Needed: the roof of a quadcopter's body, which also carries the battery. Origin at the craft's centre, nose toward −y, sizes in mm.
- It lies on eight posts with M3 threads at (±15.25, ±32), (±15.25, −65.5) and (±13.75, 62.5).
- A 0.9 kg pack lies lengthwise on top, held by two 20 mm straps. Two rubber pads, 20 x 10 and 3 thick, stuck on at (0, ±28.5), keep it off the screws' heads.
- Two camera plates, 2 thick, reach up into it at x = ±12, with tabs 5 long centred at y = −41.
- The camera turns about an axis at y = −49, 17.5 below the underside. Its lens is 16 across, ends 21.5 from the axis and tilts up to 40 degrees.
- Propellers sweep circles of 127 radius round (±138.6, ±138.6) near this height. Keep 10 clear.
- Boards beneath need air, and weight matters.
- 500 a year, without carbon laminate.

The plate is 44 mm wide. Towards its ends the propellers close in, so it has a tapered rear and two round ears over the nose posts. The ears stay about 11 mm outside the discs.

At full tilt the lens rises about 2 mm above the plate's underside. A notch 20 mm wide therefore runs back between the ears to y = −46 and leaves 2 mm on each side of the lens.

Four slots of 21 x 2.5 mm, in pairs across the body, take the straps. Between them lies a 24 x 44 mm window, and a second one lies behind it. Together the windows save about 7 g. They bring the boards little air in flight: the pack lies over them, and the straps, which pass under the plate, close about 38 of the first one's 44 mm. The boards get their air through the open sides between the posts. There is also a 4 mm hole at the tail.

It is routed from 2 mm 6061 sheet and weighs about 20 g. The camera plates' slots have 0.08 mm of play and dog-bone corners, cut with a 1.5 mm cutter so that square tabs seat fully.

The part in CadQuery (millimetres):

```python
"""Top plate. x and y are the craft's; z = 0 is the plate's underside."""

import math
import cadquery as cq

PLATE_T = 2
M3_HOLE = 3.2
LOBE_W = 30
CORNER_R = 3
BODY_HALF, BODY_REAR, REAR_HALF = 22, 68, 17.5
SHOULDER = BODY_HALF + LOBE_W / math.sqrt(2)  # where the tapers toward nose and tail begin
EAR_R = 5.25
TOP_NOTCH = -46
STACK = 30.5  # the 30.5 mm square M3 pattern of flight stacks
POST_X, POST_Y, NOSE_POST_Y, REAR_POST_X, REAR_POST_Y = STACK / 2, 32, -65.5, 13.75, 62.5
TOP_WINDOW, REAR_WINDOW, REAR_WINDOW_Y, TIE_HOLE = (24, 44), (20, 16), 43, 4
STRAP_SLOT, STRAP_X, STRAP_Y = (21, 2.5), 16.5, 13  # for 20 mm battery straps
CAMERA_W = 22
DOG_BONE_D = 1.6
TAB_PLAY = 0.08
HIGH_TAB = (-41, 5)
CHEEK_X = (CAMERA_W + PLATE_T) / 2

MIDDLE_POSTS = [(x * POST_X, y * POST_Y) for x in (1, -1) for y in (1, -1)]
NOSE_POSTS = [(x * POST_X, NOSE_POST_Y) for x in (1, -1)]
REAR_POSTS = [(x * REAR_POST_X, REAR_POST_Y) for x in (1, -1)]


def body(notch):
    """The long body: two round ears at the nose with the camera's notch between them, and a tapered rear."""
    inner, outer = POST_X - EAR_R, POST_X + EAR_R
    return (
        cq.Workplane("XY")
        .moveTo(inner, notch)
        .lineTo(inner, NOSE_POST_Y)
        .threePointArc((POST_X, NOSE_POST_Y - EAR_R), (outer, NOSE_POST_Y))
        .lineTo(BODY_HALF, -SHOULDER)
        .lineTo(BODY_HALF, SHOULDER)
        .lineTo(REAR_HALF, BODY_REAR)
        .lineTo(-REAR_HALF, BODY_REAR)
        .lineTo(-BODY_HALF, SHOULDER)
        .lineTo(-BODY_HALF, -SHOULDER)
        .lineTo(-outer, NOSE_POST_Y)
        .threePointArc((-POST_X, NOSE_POST_Y - EAR_R), (-inner, NOSE_POST_Y))
        .lineTo(-inner, notch)
        .close()
        .extrude(PLATE_T)
        .edges("|Z")
        .edges(cq.selectors.BoxSelector((-inner - 1, notch - 1, -1), (inner + 1, notch + 1, PLATE_T + 1)))
        .fillet(CORNER_R)
        .edges("|Z")
        .edges(">Y")
        .fillet(CORNER_R)
    )


def window(width, length):
    """A window with rounded corners, as a solid to cut away."""
    return (
        cq.Workplane("XY")
        .box(width, length, PLATE_T, centered=(True, True, False))
        .edges("|Z")
        .fillet(CORNER_R)
    )


def tab_slots(middle, length):
    """Snug dog-bone slots for the tabs of both cheeks, as solids to cut away."""
    width, length, inset = PLATE_T + TAB_PLAY, length + TAB_PLAY, DOG_BONE_D / 2
    cheeks = [(CHEEK_X, middle), (-CHEEK_X, middle)]
    corners = [
        (x + i * width / 2, y + j * (length - inset) / 2)
        for x, y in cheeks
        for i in (1, -1)
        for j in (1, -1)
    ]
    return (
        cq.Workplane("XY")
        .pushPoints(cheeks)
        .rect(width, length)
        .extrude(PLATE_T)
        .pushPoints(corners)
        .circle(DOG_BONE_D / 2)
        .extrude(PLATE_T)
    )


plate = (
    body(TOP_NOTCH)
    .cut(tab_slots(*HIGH_TAB))
    .cut(window(*TOP_WINDOW))
    .cut(window(*REAR_WINDOW).translate((0, REAR_WINDOW_Y, 0)))
)
plate = (
    plate.rarray(2 * STRAP_X, 2 * STRAP_Y, 2, 2)
    .slot2D(*STRAP_SLOT, 90)
    .cutThruAll()
    .pushPoints(MIDDLE_POSTS + NOSE_POSTS + REAR_POSTS)
    .circle(M3_HOLE / 2)
    .cutThruAll()
    .pushPoints([(0, REAR_POST_Y)])
    .circle(TIE_HOLE / 2)
    .cutThruAll()
)

result = plate
```
